This is the battery door of a child's toy, so under IEC 62115 it may open only with a tool, and its screw must stay with it. It lies on the rim of an AAA holder 13.8 mm wide, over a pocket 11.2 mm wide that runs from 6 to 57.3 mm from the screw's axis; the end walls stand 1.6 mm above the rim, and under the far one, 59 mm from the screw, is a slot whose ceiling is 0.4 above the rim, reached through a notch 6.4 mm wide in the rim. The screw is a 2.2 × 10 mm pan head, 4.2 across and 1.83 high, necked to 1.5 mm except for the last 4.4 mm of thread, which bites in a deck 6 mm below the rim. This deck is the floor of a recess in the near end wall, 11 mm wide, that runs from 4.7 mm on the pocket's side of the screw's axis to 7.6 mm beyond it and is open toward the pocket above the rim. A hand may press on the door with 50 N.

One screw is enough if the far end hooks in. A tongue 6 mm wide reaches 1.5 mm into the slot, and the plate, 1.6 thick, then lies flush with the end walls.

To keep the screw, I sink its head 2 mm and put a lip under it with a 1.8 mm hole. The thread is driven through that lip once; after that the 1.5 mm neck turns freely, and the 2.2 mm thread can't drop back out. Below the lip a sleeve runs 4.4 mm down to the deck, so the undone thread disappears in it and the door lifts off.

Six small lugs, 10.9 mm across, centre the plate between the pocket's walls. With 50 N spread over 20 mm of length, the plate bends across the pocket: 50 × 11.2 / 4 = 140 N mm on 8.5 mm³, or 16 MPa. Moulded ABS carries that.

The part in FreeCAD (millimetres):

```python
"""Cell cover."""

import FreeCAD as App
import Part
from FreeCAD import Vector
from math import radians, sqrt, tan

WALL = 1.3
DRAFT = 0.6
SCREW_HOLE_D = 2.5
HEAD_ROOM_D = 4.7
EAR_FLOOR = 1.2
BOX_H = 14
BOX_END_H = 15.6
BOX_STEP = 18.8
BOX_REAR = 32.6
POCKET_PLUS = 20.5
POCKET_W = 11.2
COVER_END, COVER_SCREW_Y, COVER_EAR_D, COVER_TONGUE = -32.4, 26.5, 9, (6, 1.6)
CAPTIVE_L = 10
CAPTIVE_THREAD = 4.4
CAPTIVE_LIP_D = 1.8
CAPTIVE_SEAT = BOX_END_H - 2
DECK_H = CAPTIVE_SEAT - CAPTIVE_L + CAPTIVE_THREAD
COVER_LUGS = (-14, -29, -42)


def rect(x0, x1, y0, y1, z):
    return Part.makePolygon([Vector(x0, y0, z), Vector(x1, y0, z), Vector(x1, y1, z), Vector(x0, y1, z), Vector(x0, y0, z)])


def disc(d, start, end):
    """A drafted round pad on the screw's axis, from `start`, where it is largest, to `end`."""
    height = abs(end - start)
    return Part.makeCone(d / 2, d / 2 - height * tan(radians(DRAFT)), height, Vector(0, 0, start), Vector(0, 0, 1 if end > start else -1))


def bore(d, mouth, floor, lead):
    """A hole downwards with a lead-in at its mouth."""
    hole = Part.makeCylinder(d / 2, mouth - floor, Vector(0, 0, floor))
    return hole.fuse(Part.makeCone(d / 2, d / 2 + lead, lead, Vector(0, 0, mouth - lead)))


def make_cell_cover():
    """About the screw's axis, on the holder's rim."""
    half, thick, end = (BOX_REAR - BOX_STEP) / 2, BOX_END_H - BOX_H, COVER_END - COVER_SCREW_Y
    shoulder, ear, deck = POCKET_PLUS + WALL - COVER_SCREW_Y - 0.3, COVER_EAR_D / 2, DECK_H - BOX_H

    # the ear's corners are rounded about (+-c, c)
    r = ear - 0.1
    c = ear - r
    m = c + r / sqrt(2)
    sides = Part.makePolygon([
        Vector(-ear, c, 0), Vector(-ear, shoulder, 0), Vector(-half, shoulder - 1, 0), Vector(-half, end, 0),
        Vector(half, end, 0), Vector(half, shoulder - 1, 0), Vector(ear, shoulder, 0), Vector(ear, c, 0),
    ])
    outline = Part.Wire(sides.Edges + [
        Part.Arc(Vector(ear, c, 0), Vector(m, m, 0), Vector(c, ear, 0)).toShape(),
        Part.LineSegment(Vector(c, ear, 0), Vector(-c, ear, 0)).toShape(),
        Part.Arc(Vector(-c, ear, 0), Vector(-m, m, 0), Vector(-ear, c, 0)).toShape(),
    ])
    cover = Part.Face(outline).extrude(Vector(0, 0, thick))
    cover = cover.makeFillet(0.3, [e for e in cover.Edges if e.CenterOfMass.z > thick - 0.01])

    # the screw is driven through the lip once; undone, its thread lies in the sleeve below
    seat = CAPTIVE_SEAT - BOX_H
    cover = cover.fuse(disc(COVER_EAR_D - 2, 0, seat - EAR_FLOOR))
    cover = cover.fuse(disc(SCREW_HOLE_D + 2 * WALL, seat - EAR_FLOOR, deck)).removeSplitter()
    cover = cover.cut(disc(HEAD_ROOM_D, thick, seat))
    cover = cover.cut(disc(SCREW_HOLE_D + 0.1, deck, seat - EAR_FLOOR))
    cover = cover.cut(bore(CAPTIVE_LIP_D, seat, seat - EAR_FLOOR, lead=0.2))

    tongue = [(end + 1.3, 0), (end + 1.3, -1), (end - COVER_TONGUE[1], -1), (end - COVER_TONGUE[1], -0.1), (end - COVER_TONGUE[1] + 0.5, 0.3), (end, 0.3), (end, 0)]
    profile = Part.makePolygon([Vector(-COVER_TONGUE[0] / 2, y, z) for y, z in tongue + tongue[:1]])
    parts = [Part.Face(profile).extrude(Vector(COVER_TONGUE[0], 0, 0))]

    inset = 1.5 * tan(radians(DRAFT))
    for y in COVER_LUGS:  # lugs that centre it between the walls
        for side in (-1, 1):
            x0, x1 = sorted((side * (POCKET_W / 2 - 1.2), side * (POCKET_W / 2 - 0.15)))
            parts.append(Part.makeLoft([
                rect(x0, x1, y - 1.2, y + 1.2, 0),
                rect(x0 + inset, x1 - inset, y - 1.2 + inset, y + 1.2 - inset, -1.5),
            ], True, True))
    return cover.multiFuse(parts).removeSplitter()


result = make_cell_cover()
Part.show(result)
```
